Two points at 7 kV inside an ion pump need a conductor between them, carrying some milliamps. With x across the pump from its axis and y back from the inlet face, one end goes over a 4 mm rod end at x = −11.5, y = 51, and the other over an M4 stud whose seat is at x = 78, y = 143.5; both point along x and take a nut and lock washer. Earthed metal lies around the way: a neck of 104 mm bore to y = 86, then a box wall at x = 61 with an opening from y = 104. Fitters push the conductor aside by hand while lowering the stud's assembly through the neck. It must bear 250 °C in vacuum and have no point that sparks. Make 300 a year.

Plastic insulation would give off gas, so the metal stays bare. A 304L strap, 0.5 × 3.5 mm, carries the current with ease and yields to about 0.3 N at 100 mm from where it is held, so a finger bends it aside and back.

It is laser-cut and bent with a 2 mm inside radius. From the rod the strap runs straight back to y = 62, crosses to x = 12 at y = 100, and then passes through the opening to the stud about 15 mm from its edge. Both ends are 7.5 mm eyes with 4.5 mm holes, lying square to their studs. Electropolishing takes off the burrs that would spark at 7 kV.

The part in CadQuery (millimetres):

```python
"""Long link."""

import cadquery as cq

CLEAR = {3: 3.4, 4: 4.5, 5: 5.5, 6: 6.6}
BOX_Y = 86
POCKET_L = 185
SEAM_LAND = 15
BOX_L = POCKET_L + 2 * SEAM_LAND
MID_Y = BOX_Y + BOX_L / 2
YOKE_TIP = 171
MAGNET_W = 100
CAGE_W = MAGNET_W + 2
PORT_X = 85.5
PORT_Y = 51
PIN_Z = -37.5
ROD_L = 36
ANODE_X = YOKE_TIP - CAGE_W / 2
COLUMNS = 4
CELL_D = 20
BAND_T = 1
TERMINAL_Y = -50
ANODE_W = COLUMNS * CELL_D + 2 * BAND_T
STUD_FLANGE = 1
LINK_T, LINK_W, LINK_R, EYE_D = 0.5, 3.5, 2, 7.5
LINK_BENDS_Y = (62, 100, 127)
ROD_END = ROD_L - PIN_Z - PORT_X
TERMINAL_X = ANODE_X - ANODE_W / 2 - STUD_FLANGE - LINK_T / 2
ROD_X = ROD_END + 1.5 * LINK_T
LONG_LINK = list(zip((ROD_X, ROD_X, 12, TERMINAL_X, TERMINAL_X),
                     (PORT_Y, *LINK_BENDS_Y, MID_Y + TERMINAL_Y)))


def folded(line, t, radius, width):
    """A strip bent along a middle line in x and y, its width centred on z = 0."""
    points = [cq.Vector(x, y, 0) for x, y in line]
    middle = cq.Wire.makePolygon(points).fillet(radius + t / 2)
    start = cq.Plane(origin=points[0], xDir=(0, 0, 1), normal=points[1] - points[0])
    return cq.Workplane(start).rect(width, t).sweep(middle)


line = LONG_LINK
ends = (line[0], line[-1])

strap = folded(line, LINK_T, LINK_R, LINK_W)
for x, y in ends:
    eye = cq.Workplane("YZ", origin=(x, y, 0)).circle(EYE_D / 2).extrude(LINK_T / 2, both=True)
    strap = strap.union(eye)
for x, y in ends:
    hole = cq.Workplane("YZ", origin=(x, y, 0)).circle(CLEAR[4] / 2).extrude(LINK_T, both=True)
    strap = strap.cut(hole)

result = strap
```
